A small timing gear with a 6 mm bore, 9 mm long, needs a fixed axle in an aluminium body. From the floor of the gear's pocket, a 6 mm H7 hole goes down 5.6 mm, then narrows to 5.8 mm and ends flat at 6.2 mm. Above the gear, a lid has a loose 6 mm hole whose bottom lies 10.8 mm over the pocket floor. Two racks can push the gear sideways with 211 N together, 4.6 mm above the floor. The gear swings 215 degrees to and fro and is greased only once. The axle must stay put without any screw; 3,000 a year.

The axle is a plain pin with two diameters. Its 6.03 mm foot is pressed into the body until it meets the flat floor. The journal above is 5.97 mm, so the gear turns freely. Foot and journal are ground in one plunge and stay in line.

The foot carries the load alone: 211 N x 4.6 mm = 0.97 N m, which is 46 MPa in the 5.97 mm section. The material is 100Cr6, hardened for the sake of wear, since a gear swinging on little grease would mark a soft pin.

A 1 mm taper down to 5.4 mm starts the foot straight and clears the narrower bottom of the hole. At 16.3 mm long, the pin ends 0.7 mm short of the bottom of the lid's hole and still 1 mm above the gear. A pin of 16.9 mm would leave only 0.1 mm. The usual ±0.2 mm on its length can use that up, and the pin would then lift the lid.

The model, in build123d:

```python
"""Pinion axle. The origin is the end of the foot, on the floor of its hole; Z points up to the lid, and the pocket's floor is at z = 6.2."""

from build123d import *

EDGE = 0.3
POCKET_DEPTH = 14.1  # like the depth of the axle hole, from the body's top face
AXLE_HOLE_D, AXLE_HOLE_DEPTH = 6, 19.7  # H7; the axle is pressed down onto its flat floor
REAM_RUN_OUT = 0.6
AXLE_D, AXLE_FOOT_D, AXLE_L = AXLE_HOLE_D - 0.03, AXLE_HOLE_D + 0.03, 16.3  # the pressed foot alone bears the tooth forces; the top stays 0.7 mm clear of the lid
AXLE_FLOOR = AXLE_HOLE_DEPTH + REAM_RUN_OUT
AXLE_FOOT_L, AXLE_TIP_D, AXLE_TAPER_L = AXLE_FLOOR - POCKET_DEPTH, 5.4, 1


def half_section(points, at=Plane.XY):
    """A sketch of (diameter, z) corners, beside the z axis of the plane at."""
    with BuildSketch(Plane(at.origin, x_dir=at.x_dir, z_dir=-at.y_dir)) as sketch:
        Polygon(*[(d / 2, z) for d, z in points], align=None)
    return sketch.sketch


def turned(*points):
    """Adds a turned shape about Z."""
    revolve(half_section(points), Axis.Z)


with BuildPart() as axle:
    turned((0, 0), (AXLE_TIP_D, 0), (AXLE_FOOT_D, AXLE_TAPER_L), (AXLE_FOOT_D, AXLE_FOOT_L), (AXLE_D, AXLE_FOOT_L),
           (AXLE_D, AXLE_L - EDGE), (AXLE_D - 2 * EDGE, AXLE_L), (0, AXLE_L))

result = axle.part
```
